Two rods in line connect the cranks of three switch poles, and all three crank pins are alike: Ø15.92, with a Ø22 seat at the bottom and a Ø23 clip 12.4 mm above it. The middle pin carries both rods' eyes, each 6 mm thick, one on top of the other, but each end pin carries only one, so something must fill the free place, under the eye on one end pole and over it on the other, to keep both rods level. It sits between parts that turn a quarter turn against each other, bears only light axial load, stands in rain and frost, and is needed 600 times a year.

The spacer stands in for the missing eye, so it is 6 mm thick like one. The stack is then 12 mm on every pin, with 0.4 mm of end play under the clip, and one length of pin serves all three poles.

It is a plain ring turned from nylon rod. Nylon does not rust and rubs gently on the eye's coating, and the rods' pull passes through the eyes, not through this ring.

The outside is Ø26. That covers both the Ø22 seat and the Ø23 clip, so neither can dig in at the ring's edge. The bore is 16.2 mm, which leaves 0.28 mm on the pin, so the ring drops on by hand and turns freely.

The part in OpenSCAD (millimetres):

```openscad
// Eye spacer.

$fn = 96;

SLIP = 0.2;
PHASE_PIN_D = 16;
EYE_T = 6;
EYE_SPACER_D = 26;

d = EYE_SPACER_D;
bore = PHASE_PIN_D + SLIP;
length = EYE_T;
eps = 0.01;

difference() {
    cylinder(d = d, h = length);
    translate([0, 0, -eps])
        cylinder(d = bore, h = length + 2 * eps);
}
```
